A desk robot's metal tube is closed at the back by this cover, the only way out for radio and sound. Datum: centre of its inner face, y up, z outward.

- Tube: recess 68.8x63.8, corner 8.4, floor at z -0.25; rear edge z 2. The cover must hold the tube without play against 20 N, despite 0.2 mm scatter.
- Chassis: M2 inserts at (±28, ±25.5), z -6, for M2x6 screws with 4 mm heads.
- USB-C socket 8.94x3.2 at (0, -18.1), mouth at z 1; plug grip 12.35x6.5. Board underside there: y -20.9.
- Mute nub 4.4x3.6 at (19, -17.95), travel 2; reset button at (-12, -19).
- Speaker at (0, 2), sealed outside 25 across.
- Microphones at (±20, 23.5), their board on grommets, bore 4, height 4.5, at (±10.5, 23.5).
- Thumb: 100 N; stops stand 0.3 behind.
- 1,500 yearly.

Radio has to pass, so the cover is plastic: PC-ABS, injection moulded, 2 mm thick with low ribs behind.

Four bosses reach 6 mm in and seat on the inserts. The screw heads sink into wells, with 1.8 mm of plastic under them. That leaves 4.2 mm of an M2x6 for the insert.

If the rim also seated hard, the scatter would leave either bosses or tube loose. Eight ribs on the rim, 0.5 mm high, crush by 0.25 mm instead. With 0.2 mm either way they always touch and never go flat.

The USB opening is 9.4 x 3.6 mm, in a relief of 13 x 7 mm and 0.9 deep, so the plug's grip can enter. When a plug is levered, the opening's edge catches the socket after 0.2 mm; a ledge 0.25 mm under the board is only a second stop.

The grille has 37 holes of 2 mm, all within the seal. Bosses 4.3 mm high pass through the grommets and limit their squeeze to 0.2 mm. The microphone ports are 1 mm, flared outward.

The model, in CadQuery:

```python
"""Rear cover. Plastic, so that radio passes; all openings of the case are in it."""

import math
import cadquery as cq

WIDTH, HEIGHT, DEPTH, CORNER = 70, 65, 46, 9
RIM = 0.6
LEAD = 0.3
DEEP_DRAFT, DRAFT = 0.6, 1.5  # degrees: the first on ribs, ledge, grommet bosses, pilots and wells, the second on rim, screw bosses and relief
POST_X, POST_Y, POST_END = 28, 25.5, 38  # case screws on 56 x 51; depth at which the posts end
SCREW_HOLE = 2.4
BOARD_T = 1.2
BOARD_TOP = -19.7
TONGUE_W = 11
USB_AT = (0, 16.55)
MUTE_AT = (19, 15.9)
RESET_AT = (-12, 15.9)
USB_H = 3.2
SWITCH_H = 3.5
TRAVEL = 2
RESET_H = 1.4
SPEAKER_Y = 2
MIC_Y = 23.5
MIC_PITCH = 40
MIC_SCREW_X = 10.5
GROMMET_BORE = 4
MIC_BOSS_H, MIC_PILOT_D, MIC_PILOT_DEPTH = 4.3, 1.6, 4.6  # the cover's bosses pass through them and limit their squeeze
COVER_T, COVER_PLAY, COVER_BOSS_D, COVER_ROOT_R, HEAD_BORE, HEAD_FLOOR = 2, 0.2, 7, 0.3, 4.6, 1.8
CRUSH_H, CRUSH_L, CRUSH_ANGLE, CRUSH_INSET = 0.5, 1.4, 45, 1.2  # two crush ribs at each corner of the cover, drawn as moulded
COVER_RIB_T, COVER_RIB_H, LEDGE_H, LEDGE_PLAY = 1.25, 2, 3, 0.25
GRILLE_HOLE, GRILLE_PITCH, GRILLE_RINGS, PORT_D, PORT_CONE, PINHOLE_D = 2, 3.6, 3, 1, 0.8, 1.2
USB_HOLE_W, USB_HOLE_H, RELIEF_W, RELIEF_H, RELIEF_R, RELIEF_DEPTH = 9.4, 3.6, 13, 7, 1.5, 0.9  # USB Type-C plug and its grip
NUB_W = 4.4
NUB_H = 3.6
NUB_R = 0.8
NUB_PLAY = 0.3
OVERTRAVEL = 0.4  # at each end of the slot, so that the switch always reaches its detent
COVER_Z = DEPTH - COVER_T
COVER_REACH = COVER_Z - POST_END
BOARD_SEAT = BOARD_TOP - BOARD_T
USB_Y, LEVER_Y = BOARD_TOP + USB_H / 2, BOARD_TOP + SWITCH_H / 2
CORNER_POSTS = [(sx * POST_X, sy * POST_Y) for sx in (-1, 1) for sy in (-1, 1)]
MIC_SCREWS = [(sx * MIC_SCREW_X, MIC_Y) for sx in (-1, 1)]
MIC_PORTS = [(sx * MIC_PITCH / 2, MIC_Y) for sx in (-1, 1)]


def outline(inset):
    """Width, height and corner radius of the body's outline, so far inside it."""
    return WIDTH - 2 * inset, HEIGHT - 2 * inset, CORNER - inset


def rounded_rect(w, h, r):
    """A rectangle with rounded corners."""
    return cq.Sketch().rect(w, h).vertices().fillet(r)


def roots(part, z):
    """The edges where bosses, ribs and walls rise from the flat at z."""
    flats = [f for f in part.faces("|Z").vals() if abs(f.Center().z - z) < 1e-6]
    return [e for f in flats for w in f.innerWires() for e in w.Edges()]


def cored_hole(d, depth):
    """The room of a moulded hole that runs down from z = 0, with its draft and lead-in."""
    slope = math.tan(math.radians(DEEP_DRAFT))
    return (
        cq.Workplane("XZ")
        .polyline([(0, 0), (0, -depth), (d / 2 - (depth - LEAD) * slope, -depth), (d / 2, -LEAD), (d / 2 + LEAD, 0)])
        .close()
        .revolve(360, (0, 0, 0), (0, 1, 0))
    )


cover = (
    cq.Workplane("XY")
    .placeSketch(rounded_rect(*outline(RIM + COVER_PLAY)))
    .extrude(COVER_T, taper=DRAFT)
    .faces("<Z")
    .edges()
    .chamfer(LEAD)
)

# bosses that seat on the carrier's posts and their inserts
cover = cover.union(cq.Workplane("XY").pushPoints(CORNER_POSTS).circle(COVER_BOSS_D / 2).extrude(-COVER_REACH, taper=DRAFT))

# stiffening ribs
for place, size in (((-POST_X, 0), (COVER_RIB_T, 2 * POST_Y)), ((POST_X, 0), (COVER_RIB_T, 2 * POST_Y)), ((0, -POST_Y), (2 * POST_X - HEAD_BORE, COVER_RIB_T))):
    cover = cover.union(cq.Workplane("XY").center(*place).rect(*size).extrude(-COVER_RIB_H, taper=DEEP_DRAFT))

# ledge under the board's tongue
cover = cover.union(
    cq.Workplane("XY")
    .center(0, BOARD_SEAT - LEDGE_PLAY - COVER_RIB_T / 2)
    .rect(TONGUE_W, COVER_RIB_T)
    .extrude(-LEDGE_H, taper=DEEP_DRAFT)
)

# bosses for the microphone board's grommets
cover = cover.union(cq.Workplane("XY").pushPoints(MIC_SCREWS).circle(GROMMET_BORE / 2).extrude(-MIC_BOSS_H, taper=DEEP_DRAFT))
cover = cover.newObject(roots(cover, 0)).fillet(COVER_ROOT_R)

# crush ribs across the rim, where each corner's arc ends
w, h, r = outline(CRUSH_INSET)
root = CRUSH_H * math.tan(math.radians(CRUSH_ANGLE / 2))
for face, across, along in (("XZ", h, w), ("YZ", w, h)):
    for side in (-1, 1):
        for x in (r - along / 2, along / 2 - r):
            cover = cover.union(
                cq.Workplane(face)
                .workplane(offset=side * (across - CRUSH_L) / 2)
                .polyline([(x - root, 0), (x, -CRUSH_H), (x + root, 0)])
                .close()
                .extrude(CRUSH_L / 2, both=True)
            )

pilot = cored_hole(MIC_PILOT_D, MIC_PILOT_DEPTH).rotate((0, 0, 0), (1, 0, 0), 180)
for x, y in MIC_SCREWS:
    cover = cover.cut(pilot.translate((x, y, -MIC_BOSS_H)))

# wells for the screw heads
cover = cover.cut(
    cq.Workplane("XY", origin=(0, 0, COVER_T))
    .pushPoints(CORNER_POSTS)
    .circle(HEAD_BORE / 2)
    .extrude(-(COVER_T + COVER_REACH - HEAD_FLOOR), taper=DEEP_DRAFT)
)
cover = cover.cut(
    cq.Workplane("XY", origin=(0, 0, -COVER_REACH))
    .pushPoints(CORNER_POSTS)
    .circle(SCREW_HOLE / 2)
    .extrude(HEAD_FLOOR)
)

# relief for the USB plug's grip
cover = cover.cut(
    cq.Workplane("XY", origin=(USB_AT[0], USB_Y, COVER_T))
    .placeSketch(rounded_rect(RELIEF_W, RELIEF_H, RELIEF_R))
    .extrude(-RELIEF_DEPTH, taper=DRAFT)
)

# USB opening, slider slot and speaker grille
cover = cover.cut(cq.Workplane("XY", origin=(USB_AT[0], USB_Y, 0)).slot2D(USB_HOLE_W, USB_HOLE_H).extrude(COVER_T))
cover = cover.cut(
    cq.Workplane("XY", origin=(MUTE_AT[0], LEVER_Y, 0))
    .placeSketch(rounded_rect(NUB_W + TRAVEL + 2 * OVERTRAVEL, NUB_H + 2 * NUB_PLAY, NUB_R))
    .extrude(COVER_T)
)
cover = cover.cut(cq.Workplane("XY", origin=(0, SPEAKER_Y, 0)).circle(GRILLE_HOLE / 2).extrude(COVER_T))
for ring in range(1, GRILLE_RINGS + 1):
    cover = cover.cut(
        cq.Workplane("XY", origin=(0, SPEAKER_Y, 0))
        .polarArray(ring * GRILLE_PITCH, 0, 360, 6 * ring)
        .circle(GRILLE_HOLE / 2)
        .extrude(COVER_T)
    )

outside = cq.Workplane("XY", origin=(0, 0, COVER_T))
cover = (
    cover.copyWorkplane(outside)
    .pushPoints(MIC_PORTS)  # microphone ports
    .cskHole(PORT_D, PORT_D + 2 * PORT_CONE, 90, COVER_T)
)
cover = (
    cover.copyWorkplane(outside)
    .pushPoints([(RESET_AT[0], BOARD_TOP + RESET_H / 2)])  # reset pinhole
    .cskHole(PINHOLE_D, PINHOLE_D + 2 * LEAD, 90, COVER_T)
)

result = cover
```
